Wet hands must not slip on our claw clipper. Design the soft cover for the outer edge of its handles; there are two per tool, so 400,000 a year, and one shape should fit both.

Origin on the pivot, handle toward -x, y outward, z = 0 at mid-thickness. The ABS handle's outer edge passes (-22, 18.6), (-40, 21), (-60, 22) and (-80, 21), and is 12 mm thick, thinning to about 9 at the rear. The cover's recess starts at the arc (-24, 12.8), (-58, 15.3), (-86, 14.2). It is 1.5 mm deep on the edge and 1.2 mm on the faces.

In the recess, 2 mm holes run from both faces down to a steel tang at (-48, 16.6) and (-71, 16.2). Another goes right through at (-83, 15.8). The tang is 2.5 mm thick and lies from z = -2.5 to z = 0.

The hand presses with up to 200 N. Expect disinfectant wipes.

A grade of TPE that bonds to ABS is shot straight into the recess, so no glue or stretching is needed. It wraps the outer edge and both faces and ends against the recess's steps, where no thin lip can peel. It also fills the holes; the one behind the tang joins both faces and keys the cover.

The crests along the outer edge stand 0.2 mm proud, so the hand meets rubber before plastic. Seven shallow waves at 8.5 mm pitch resist sliding along the handle. They are 0.6 mm deep, which still leaves 1.5 + 0.2 - 0.6 = 1.1 mm of TPE on the edge. Twelve dots along each rounded shoulder, 0.3 mm high, add hold for wet fingers. The shape is the same above and below the middle plane apart from the room for the tang, so it suits either handle turned over.

CAD program (CadQuery, mm):

```python
"""Grip."""

import cadquery as cq
from math import cos, pi

HALF, DRAFT = 6, 1.5  # half the thickness of a handle's head; draft of moulded walls
BLADE_T = 2.5
TANG = [(-12, 4.2, 3), (-18.6, 4.8, 2), (-18.6, 9.3, 1.5), (-28, 9.3, 6), (-44, 13.8, 20), (-62, 14, 40),
        (-80, 13.4, 1.5), (-80, 16.8, 1.5), (-63, 18.2, 40), (-46, 18.1, 30), (-24, 14.6, 20),
        (-7, 14.3, 5)]  # backs the grip
BOW = [((-4, 15.2), (-11, -16), HALF), ((-13, 17), (-17, -9.5), HALF), ((-22, 18.6), (-23, -2.6), HALF),
       ((-31, 20), (-29.5, 4.8), HALF), ((-40, 21), (-37, 11), HALF), ((-50, 21.8), (-47, 13.2), HALF),
       ((-60, 22), (-58, 13.7), 5.8), ((-70, 21.8), (-68, 13.7), 5.4), ((-80, 21), (-78, 13.4), 4.9),
       ((-89, 19.4), (-86, 12.8), 4.4), ((-96.5, 16.5), (-91.5, 11), 3.9), ((-102, 11), (-95, 7.5), 3.4),
       ((-104, 1), (-96, 1), 3)]
GRIP_EDGE, GRIP_CORNER = [(-24, 12.8), (-58, 15.3), (-86, 14.2)], 1.5
GRIP_T, GRIP_PROUD = 1.5, 0.2
PROPS, PROP_D = [(-48, 16.6), (-71, 16.2)], 2  # mould pins pinch the tang here; the grip fills their holes
KEY = (-83, 15.8)  # a hole behind the tang's end keys the grip
WAVE_X, WAVE_PITCH, WAVE_DEPTH, WAVES = -28, 8.5, 0.6, 7
DOT_X, DOT_PITCH, DOT_R, DOT_H, DOTS = -29.5, 5, 0.8, 0.3, 12
DOT_ROW = 0.68  # share of the way up the rounded edge


def outline(corners):
    """A face through (x, y, radius) corners."""
    face = cq.Sketch().face(cq.Wire.makePolygon([cq.Vector(x, y) for x, y, _ in corners], close=True))
    for x, y, radius in corners:
        face = face.reset().vertices(cq.selectors.NearestToPointSelector((x, y, 0))).fillet(radius)
    return face.reset()


def flank(half):
    """Bezier points of a rib's rounded outer edge, from the parting line to the flat top."""
    return [(0, 0), (0.1, 0.6 * half), (0.4 * half, half), (1.1 * half, half)]


def bow(ribs):
    """The upper half of a bar, lofted through ribs."""
    wires = []
    for outer, inner, half in ribs:
        across = cq.Vector(*inner) - cq.Vector(*outer)
        w, lean = across.Length, 1.2 + 0.8 * (HALF - half)
        plane = cq.Plane(origin=(*outer, 0), xDir=across, normal=(across.y, -across.x, 0))
        rib = (
            cq.Workplane(plane)
            .bezier(flank(half))
            .lineTo(w - 0.6, half)
            .bezier([(w - 0.6, half), (w + 0.4, half), (w + lean / 2, 0.8 * half), (w + lean, 0)])
            .close()
        )
        wires.append(rib.val())
    return cq.Workplane(obj=cq.Solid.makeLoft(wires))


def grip_rib(x):
    """The bow's rib at x, standing a little proud, less the finger waves."""
    phase = (WAVE_X - x) / WAVE_PITCH
    hollow = WAVE_DEPTH * cos(pi * phase) ** 2 if -0.5 < phase < WAVES - 0.5 else 0
    spine = cq.Edge.makeSpline([cq.Vector(*outer, half) for outer, _, half in BOW])
    low, high = 0.0, 1.0  # the spine runs towards -x; halve the span until it closes on x
    for _ in range(30):
        middle = (low + high) / 2
        if spine.positionAt(middle).x > x:
            low = middle
        else:
            high = middle
    point = spine.positionAt(high)
    return (x, point.y + GRIP_PROUD - hollow), (x, 10), point.z


def dot(x, side):
    """The centre of a dot on the grip's shoulder."""
    (_, y), _, half = grip_rib(x)
    edge = cq.Edge.makeBezier([cq.Vector(*p) for p in flank(half)])
    outward = cq.Vector(0, 0, 1).cross(edge.tangentAt(DOT_ROW))
    centre = edge.positionAt(DOT_ROW) + outward * (DOT_H - DOT_R)
    return x, y - centre.x, side * centre.y


def grip_room():
    """The recess that the grip fills: all outside its edge, less the handle's core."""
    front, middle, rear = GRIP_EDGE
    pins = cq.Workplane("XY").pushPoints([*PROPS, KEY]).circle(PROP_D / 2).extrude(HALF, taper=-DRAFT)
    core = (
        bow([((x, y - GRIP_T), inner, half - 0.8 * GRIP_T) for (x, y), inner, half in BOW[1:11]])
        .cut(pins)
        .mirror("XY", union=True)
    )
    plan = (
        cq.Sketch()
        .arc(rear, middle, front)
        .segment(front, (front[0], 26))
        .segment((front[0], 26), (rear[0], 26))
        .segment((rear[0], 26), rear)
        .assemble()
        .vertices("not >Y")
        .fillet(GRIP_CORNER)
        .reset()
    )
    return (
        cq.Workplane("XY")
        .placeSketch(plan)
        .extrude(HALF + 1, taper=-DRAFT)
        .mirror("XY", union=True)
        .cut(core)
    )


tang = cq.Workplane("XY").placeSketch(outline(TANG)).extrude(-BLADE_T)
dots = (
    cq.Workplane("XY")
    .pushPoints([dot(DOT_X - k * DOT_PITCH, side) for k in range(DOTS) for side in (1, -1)])
    .sphere(DOT_R)
)

grip = (
    bow([grip_rib(WAVE_X - k * WAVE_PITCH / 6) for k in range(-4, 6 * WAVES + 2)])
    .mirror("XY", union=True)
    .union(dots)
    .intersect(grip_room())
    .cut(tang)
)

result = grip
```
